Two contacts in each 24 V solenoid coil carry up to 1.25 A from the winding to a form A cable plug (EN 175301-803), which grips a tongue of 6.3 x 0.8 mm standing 11 mm out of the socket face. With heights taken from the coil axis and lengths from the coil's inner end, the socket face is at height 28.5 mm and the tongue's centre line at length 19.5 mm; the bobbin has a pocket of 2.92 x 0.8 mm at height 23.5 mm, open right through from length 4.8 mm to 1.8 mm, which must hold the contact while 0.4 mm wire is wrapped and soldered on at about 12 mm. Resin is then moulded round it up to the socket face and has to keep it in place when the plug is pulled off; a valve has two coils, so 12,000 are needed a year.

One flat stamping does the whole job, without a bend or a second piece between tongue and wire. It is 0.8 mm brass C260, which conducts well, and it is tinned so that it solders easily.

The tongue is 6.3 mm wide and runs from height 22 to 39.5 mm, which is 11 mm above the socket face. Its top corners are rounded by 1.5 mm to lead it into the plug.

A 3 mm wide tang leaves the foot sideways and reaches 17.7 mm from the tongue's centre line, through to the far end of the bobbin's pocket. It is 0.08 mm wider than the pocket, so it grips there while the wire is wrapped. The wire sits about 7 mm from the bobbin, which keeps the solder off the plastic. At 1.25 A the tang carries 1.25 / (3 x 0.8) = 0.5 A/mm².

A 2 mm hole lies 3 mm below the socket face. Resin fills it and keys the blade against the pull of the plug.

The part in OpenSCAD (millimetres):

```openscad
// Blade. X runs from the tongue's centre line towards the coil's inner end, Y is the height above the coil axis.

$fn = 96;

LUG_AT = 1.8;
BLOCK_TOP = 28.5;
SOCKET_AT = 19.5;
BLADE_W = 6.3;
BLADE_T = 0.8;
BLADE_H = 11;
TANG_H = 23.5;
TANG_W = 3;
ANCHOR_H = 25.5;
ANCHOR_D = 2;

TIP_R = 1.5;
CORNER_R = 0.5;

// The outline of a blade, from that height up.
module contact(foot) {
    hull() {
        translate([-BLADE_W / 2, foot])
            square([BLADE_W, 1]);
        for (x = [-1, 1])
            translate([x * (BLADE_W / 2 - TIP_R), BLOCK_TOP + BLADE_H - TIP_R])
                circle(TIP_R);
    }
}

// Rounds the outer corners, then the inner ones.
module rounded(r) {
    offset(r = -r) offset(delta = r)
        offset(r = r) offset(delta = -r)
            children();
}

module blade() {
    linear_extrude(BLADE_T, center = true)
        difference() {
            rounded(CORNER_R) {
                contact(TANG_H - TANG_W / 2);
                // the tang is pressed into the bobbin
                translate([0, TANG_H - TANG_W / 2])
                    square([SOCKET_AT - LUG_AT, TANG_W]);
            }
            // the resin keys through this hole
            translate([0, ANCHOR_H])
                circle(ANCHOR_D / 2);
        }
}

blade();
```
